A torsion spring in an oil-filled load switch pulls on its driver disc through this post, up to 490 N sideways and in either direction. The post's axis is 60 from the shaft's axis on a steel disc 5 thick; above the disc's face the spring's two legs, of 6.5 wire, pass on opposite sides of the post at heights 5 and 39, each with its centre 10.25 from the post's axis, and the direction of turning decides which leg pulls. The disc has a hole of 10 for the post, and the latch's pawls pass 2 under its far side, less up to 1.7 of end play. The tank wall is 46 above the same face, and we need 200 a year.

The legs leave 2 × (10.25 − 3.25) = 14 between them, so the post is 14 in diameter and both legs touch it at rest without slack. It is 44 high: 5 past the centre of the far leg and 2 short of the wall.

The worst case is 490 N on the far leg, 490 × 39 = 19 N·m at the disc. That bends the 14 post to 71 MPa. Below it a spigot of 9.9 sits in the disc's hole; if it took the whole moment it would see 200 MPa, so I choose S355 over a softer steel.

The spigot is 3 long, so that a plug weld fills the last 2 of the hole and is dressed flush with the disc's far side. A spigot of 5 would leave the weld no room: the pawls allow no bead over 0.3 high, and one dressed flush would fill only the 0.5 chamfer. The post tips about its shoulder's edge, so the weld must hold 19 110 / 7 = 2730 N; on a seam 31 long and 0.5 deep that would be 175 MPa on the mean. At 2 deep the mean is 44 MPa, with more on the pulled side. The shoulder sets the post square. The part is turned from bright bar, and the spigot's tip has a small chamfer to enter the hole.

The part in build123d (millimetres):

```python
"""Spring anchor."""

from build123d import *

RUN = 0.1
GLAND_IN = -8
DRIVER_Z = (-57, -52)
ANCHOR_D = 14
ANCHOR_SPIGOT = 10
PLUG_WELD = 2  # deep, in the disc's hole behind the spigot
XY = Plane.XY
CENTRE = [(0, 0)]


def raise_sketch(sketch, span, plane, mode):
    extrude(plane.offset(min(span)) * sketch, abs(span[1] - span[0]), dir=plane.z_dir, mode=mode)


def rounds(d, span, at=CENTRE, plane=XY, mode=Mode.ADD):
    with BuildSketch() as circles:
        with Locations(*at):
            Circle(d / 2)
    raise_sketch(circles.sketch, span, plane, mode)


def bevel(d, z, size=0.5):
    """Chamfers the round edge of that diameter at that height."""
    chamfer([e for e in edges().filter_by(GeomType.CIRCLE) if abs(2 * e.radius - d) + (e.arc_center - Vector(0, 0, z)).length < 0.001], size)


disc = DRIVER_Z
tip = disc[0] - disc[1] + PLUG_WELD  # the weld is dressed flush with the disc's far side

with BuildPart() as post:
    rounds(ANCHOR_D, (0, GLAND_IN - disc[1]))
    rounds(ANCHOR_SPIGOT - RUN, (tip, 0))
    bevel(ANCHOR_SPIGOT - RUN, tip)

result = post.part
```
